Two stirring spindles are driven from one brass pinion, module 1, 20 teeth, 20° pressure angle, whose 5 mm face starts 0.8 above a head plate; each spindle stands 32.5 mm from it and needs a wheel. The spindle is 8 mm with a flat 0.5 deep, 4 long, centred 8.8 above the plate, and a clip in a groove 11.8 above the plate; the wheel stands on a bearing ring 10.6 across, flush with the plate. If one rod jams, the wheel sees 0.3 N m at up to 60 rpm. It runs dry under a cover 15.5 above the plate, and 240 are required yearly.

The centre distance gives the count: 2 × 32.5 − 20 = 45 teeth, a reduction of 2.25. Acetal runs dry and quietly on brass. At 240 a year the blank is turned and the teeth are hobbed; a mould would cost more than it saves.

A jammed rod loads a tooth with 0.3 / 0.0225 = 13 N. Over a 5 mm face that is about 7 MPa at the root, low for acetal.

A foot 10.4 across and 0.8 high stands on the bearing's inner ring only and keeps the teeth off the plate. The hub above is 23 across and 6 high, up to the clip. It is that thick because the M3 set screw's thread is tapped in plastic: over 7 mm of it lie between bore and rim. The teeth are cut 0.1 mm thin for backlash.

CAD program (CadQuery, mm):

```python
"""Stirrer wheel."""

import math
import cadquery as cq

LEAD_IN = 0.5
SPINDLE_BEARING = (8, 10.6, 16, 5)  # 688
MODULE = 1
WHEEL_TEETH = 45
GEAR_W = 5
GEAR_HUB_H = 6
GEAR_GAP = 0.8
BACKLASH = 0.1

GEAR_L = GEAR_GAP + GEAR_W + GEAR_HUB_H
GEAR_SCREW_Z = GEAR_L - GEAR_HUB_H / 2


def gear_outline(teeth, bore, hub):
    tip, top, foot = MODULE * (teeth / 2 + 1), GEAR_GAP + GEAR_W, SPINDLE_BEARING[1] / 2 - 0.1
    return [
        (bore / 2 + 0.3, 0),
        (bore / 2, 0.3),
        (bore / 2, GEAR_L),
        (hub / 2 - LEAD_IN, GEAR_L),
        (hub / 2, GEAR_L - LEAD_IN),
        (hub / 2, top),
        (tip, top),
        (tip, GEAR_GAP),
        (foot, GEAR_GAP),
        (foot, 0),
    ]


def tooth_gaps(teeth):
    """The gaps of a 20 degree involute wheel that has a tooth on +x."""
    pitch, angle = MODULE * teeth / 2, math.radians(20)
    base, root, tip = pitch * math.cos(angle), pitch - 1.25 * MODULE, pitch + 1.2 * MODULE
    involute = lambda r: math.tan(a := math.acos(base / r)) - a
    half = lambda r: (math.pi * MODULE / 2 + BACKLASH) / (2 * pitch) + involute(r) - involute(pitch)
    flank = [(r * math.cos(half(r)), r * math.sin(half(r))) for r in (root, pitch, tip)]
    other = [(x, -y) for x, y in flank]
    gap = (
        cq.Workplane("XY", origin=(0, 0, GEAR_GAP))
        .moveTo(*flank[0])
        .threePointArc(flank[1], flank[2])
        .lineTo(*other[2])
        .threePointArc(other[1], other[0])
        .close()
        .extrude(GEAR_W)
        .val()
    )
    return cq.Workplane("XY").polarArray(0, 180 / teeth, 360, teeth).eachpoint(lambda loc: gap.moved(loc))


WHEEL = (WHEEL_TEETH, SPINDLE_BEARING[0] + 0.05, 23)  # teeth, bore, hub


def gear(teeth, bore, hub):
    wheel = (
        cq.Workplane("XZ")
        .polyline(gear_outline(teeth, bore, hub))
        .close()
        .revolve(360, (0, 0, 0), (0, 1, 0))
    )
    screw = cq.Workplane("XZ", origin=(0, -1, GEAR_SCREW_Z)).circle(3 / 2).extrude(hub / 2)  # set screw
    return wheel.cut(tooth_gaps(teeth)).cut(screw)


result = gear(*WHEEL)
```
